- This part closes the middle of a quadcopter from below: four arm roots are clamped between it and a deck plate.
- Origin at the centre, x sideways, y toward the tail.
- Arm bolts: M4, at (±25, ±35) and (±7.5, ±29), with heads and 9 mm washers under this part.
- Board screws: M3 button heads, 5.7 mm across, sit above it at (±15.25, ±15.25). They must come out downward with this part in place.
- Lift: 44 N at each motor, 166 mm to the side. Two motors a side bend the middle with 14.6 N m, which this part shares with the deck, 10 mm away between mid-planes.
- Twist: the same forces, up on one diagonal and down on the other.
- Payload: 4 kg strapped underneath, pulling up to 115 N.
- Landings on grass and gravel.
- Quantity: 5,000 a year; low mass matters.

Bending reaches this part as a pull or push in its own plane: 14.6 N m / 10 mm = 1,460 N. Through the row of inner bolt holes about 115 mm² of metal remains, so the stress is only some 13 MPa. Twist is the harder case, with an estimated 125 MPa that a test must confirm. 7075-T6, 3 mm thick, leaves room for both.

The outline is 63 x 85 mm and reaches just far enough to surround the outer bolts. There are no windows, since an open middle would twist more easily. A cross-shaped pocket in the underside, 2 mm deep, saves about 7 g and keeps a closed 1 mm skin.

Bolt holes are 4.2 mm. Four 7 mm holes let the board screws pass, heads included. Everything is drilled, pocketed and routed from flat sheet.

CAD program (build123d, mm):

```python
"""Lower plate."""

from build123d import *

LOWER_T = 3
M4_CLEAR = 4.2
OUTER_BOLT = (25, 35)
INNER_BOLT = (7.5, 29)
STACK_PITCH = 30.5  # standard flight stack, M3
ACCESS_D = 7  # lets the board screws out, heads included
LUG = [(22, 16, 8), (25, 25, 6), (31.5, 32, 4), (31.5, 38.5, 4)]  # round each outer arm bolt
LOWER_END = [(24, 43, 4), (12, 37, 6), (0, 37, 0)]
SKIN_T = 1  # what is left over the pocket in the underside
MIDDLE_POCKET = [(19, 10.5, 3), (10.5, 10.5, 3), (10.5, 20.5, 3), (0, 20.5, 0)]  # a quarter of it, between stack screws and arm roots
ROTORS = [("front right", -1, -1, 1, 30), ("front left", 1, -1, -1, 54), ("rear left", 1, 1, 1, 41), ("rear right", -1, 1, -1, 59)]


def four(x, y):
    return [(sx * x, sy * y) for _, sx, sy, _, _ in ROTORS]


def flipped(corners, sx=1, sy=1):
    return [(sx * x, sy * y, r) for x, y, r in reversed(corners)]


def whole(half):
    """The outline of which this is the +x half."""
    return [c for c in half if c[0] or c[2]] + [c for c in flipped(half, sx=-1) if c[0]]


def rounded(corners):
    """A face with its normal up, through corners (x, y, radius)."""
    turn = sum(a[0] * b[1] - a[1] * b[0] for a, b in zip(corners, corners[1:] + corners[:1]))
    with BuildSketch() as outline:
        Polygon(*[c[:2] for c in corners[::1 if turn > 0 else -1]], align=None)
        for x, y, radius in corners:
            if radius:
                fillet(outline.vertices().sort_by_distance((x, y, 0))[0], radius)
    return outline.sketch


ARM_BOLTS = four(*OUTER_BOLT) + four(*INNER_BOLT)
STACK = four(STACK_PITCH / 2, STACK_PITCH / 2)
LOWER_HOLES = {M4_CLEAR: ARM_BOLTS, ACCESS_D: STACK}


def lower_sketch():
    return rounded(whole(flipped(LUG + LOWER_END, sy=-1) + LUG + LOWER_END))


def middle_pockets():
    """Pockets are listed by the thickness that they leave."""
    return {SKIN_T: [rounded(whole(flipped(MIDDLE_POCKET, sy=-1) + MIDDLE_POCKET))]}


sketch = lower_sketch()
thickness = LOWER_T
holes = LOWER_HOLES
pockets = middle_pockets()

with BuildPart() as plate:
    extrude(sketch, amount=thickness)
    for floor, outlines in (pockets or {}).items():
        for outline in outlines:
            extrude(outline, amount=thickness - floor, mode=Mode.SUBTRACT)
    for d, places in holes.items():
        with Locations(*places):
            Hole(d / 2)

result = plate.part
```
